A small cart needs a straight bench length of track, matching a track that is already installed.

- Section: 38.1 mm square, with an 8.13 mm slot in the middle of all four faces and lips 4.2 mm thick.
- Two tyres, each 5 mm wide, run on the top face, centred 9.6 mm either side of the middle.
- Bevelled rollers run on the lips of both side slots.
- Sliding nuts 13.4 mm wide and 4.5 mm thick enter the top slot and one side slot from the ends.
- The cart's rollers span 312 mm along the track. A round buffer of 15 mm stands at each end, wholly on the rail. At least 100 mm of travel must remain.
- Longest allowed: 500 mm.
- The cart weighs 1.5 kg loaded; people handle the ends.
- One piece a year.

The required section is that of stock 15-series T-slot profile in 6063-T6 aluminium, so the part is a sawn length and nothing in the section needs machining. Behind the lips the slots open to 20.6 mm, which takes the 13.4 mm nuts.

Length follows from what stands on it: 312 mm for the rollers, 30 mm for two buffers and 100 mm of travel make 442 mm. I cut 457.2 mm, which is 18 inches. With each buffer 1.5 mm inside its end, 112 mm of travel remains.

Sawn ends are sharp and will be handled, so the outer edges of both ends get a 0.4 mm chamfer on the mill. The saw's burr in the slots is brushed out, because nuts have to slide in there.

The part in FreeCAD (millimetres):

```python
"""Rail."""

import FreeCAD as App
import Part
from FreeCAD import Vector

RAIL = 38.1
RAIL_LENGTH = 457.2
RAIL_CORNER = 3.2
RAIL_EDGE = 0.4  # chamfer round the outside of both sawn ends
SLOT_MOUTH = 8.13
LIP_RADIUS = 1
LIP = 4.2  # thickness of the slot's lips
SLOT_WIDTH = 20.6  # behind the lips
SLOT_FLOOR = 6.7  # from the rail's axis
RAIL_WEB = 2.3  # a slot's slanted side from the diagonal, measured parallel to a face; the web between two slots is 3.25 thick
RAIL_BORE = 6.65


def slotted_bar():
    half, behind = RAIL / 2, RAIL / 2 - LIP
    side = [(SLOT_FLOOR - RAIL_WEB, SLOT_FLOOR), (SLOT_WIDTH / 2, SLOT_WIDTH / 2 + RAIL_WEB), (SLOT_WIDTH / 2, behind), (SLOT_MOUTH / 2, behind), (SLOT_MOUTH / 2, half)]
    quarter = side[::-1] + [(-y, z) for y, z in side] + [(-half, half)]
    points = []
    for i in range(4):
        turn = App.Rotation(Vector(1, 0, 0), 90 * i)
        points += [turn.multVec(Vector(0, y, z)) for y, z in quarter]
    bar = Part.Face(Part.makePolygon(points + points[:1])).extrude(Vector(RAIL_LENGTH, 0, 0))

    # every lengthwise edge but the bar's four outer corners
    edges = []
    for e in bar.Edges:
        c = e.CenterOfMass
        if e.BoundBox.XLength > RAIL_LENGTH / 2 and min(abs(c.y), abs(c.z)) < half - 0.1:
            edges.append(e)
    bar = bar.makeFillet(LIP_RADIUS, edges)
    return bar.cut(Part.makeCylinder(RAIL_BORE / 2, RAIL_LENGTH + 2, Vector(-1, 0, 0), Vector(1, 0, 0)))


rail = Part.makeBox(RAIL_LENGTH, RAIL, RAIL, Vector(0, -RAIL / 2, -RAIL / 2))
rail = rail.makeFillet(RAIL_CORNER, [e for e in rail.Edges if e.BoundBox.XLength > 1])
rail = rail.makeChamfer(RAIL_EDGE, [e for e in rail.Edges if e.BoundBox.XLength < 1])
rail = rail.common(slotted_bar())

result = rail
Part.show(result)
```
